- Job: lower half of the case for a drone's flight-control board.
- Board: 80 × 50 × 1.6 mm, with four 3.2 mm holes at x = ±36, y = ±21 from its centre. Solder joints and small parts stand up to 3 mm below it.
- Cable plugs enter along both long sides, from 0.3 mm above the board's top face. Nothing of this part may stand in their way.
- A separate lid, 86 × 56 mm, presses on the board's top face at the four holes and closes level with that face.
- Four 2.9 mm tapping screws come down through lid and board, and reach 6 mm below the board's underside.
- Below: a foam pad, 76 × 46 mm, glued to the case and to a flat deck.
- Load: the board's own weight under rotor vibration.
- 300 a year, under a canopy that keeps most spray mist out.

Loads are small and only 300 are needed, so the tray is printed in PA12 without a tool.

It is 86 × 56 mm outside like the lid, with 2 mm walls and floor. That leaves 1 mm round the board, so the screws place it and not the walls. Four 6.4 mm bosses carry the board 5 mm above the floor, which clears the parts under it by 2 mm.

The rim ends 8 mm above the tray's underside, 0.6 mm below the board's top face. A rim well above that face would block the plugs, and even a level one is too high for the lid to be sure of pressing on the board: a 1.6 mm board may be 0.16 mm thin, the printed step from boss to rim some 0.2 mm tall, and the lid, printed too, some 0.2 mm short where it presses. The lid could then land on the rim and leave the board 0.56 mm of play to rattle in. With the rim 0.6 mm down, the lid lands on the board even so. The price is a gap under the lid, 0.6 mm on paper and nearly 1.2 mm if all three err the other way, which is accepted under the canopy.

Each boss has a 2.4 mm hole for the 2.9 mm tapping screw to cut its thread in, with 2 mm of nylon round it. The holes run out through the floor, so powder can be cleared and the screws don't bottom. The underside is flat for the foam pad.

The model, in build123d:

```python
"""Controller tray."""

from build123d import *

SIDES = (1, -1)


def grid(x, y):
    return [(a * x, b * y) for a in SIDES for b in SIDES]


FC_BOLTS = grid(36, 21)
FC_CASE = (86, 56)
FC_WALL = 2
FC_BOSS = 6.4
FC_SEAT = 7
FC_SPLIT = 8.6  # the board's top face, where the lid ends
FC_RIM_GAP = 0.6  # the rim stays this far below it, so that the lid lands on the board


def rod(start, way, diameter, length):
    return Solid.make_cylinder(diameter / 2, length, Plane(origin=start, z_dir=way))


def drill(start, way, diameter, depth):
    """Takes a hole out of the part that is being built."""
    add(rod(start, way, diameter, depth), mode=Mode.SUBTRACT)


with BuildPart() as tray:
    with BuildSketch():
        RectangleRounded(*FC_CASE, 3)
    extrude(amount=FC_SPLIT - FC_RIM_GAP)
    with BuildSketch(Plane.XY.offset(FC_WALL)):
        RectangleRounded(FC_CASE[0] - 2 * FC_WALL, FC_CASE[1] - 2 * FC_WALL, 1)
    extrude(amount=FC_SPLIT, mode=Mode.SUBTRACT)
    for x, y in FC_BOLTS:
        add(rod((x, y, FC_WALL), (0, 0, 1), FC_BOSS, FC_SEAT - FC_WALL))
        drill((x, y, 0), (0, 0, 1), 2.4, FC_SEAT)

result = tray.part
```
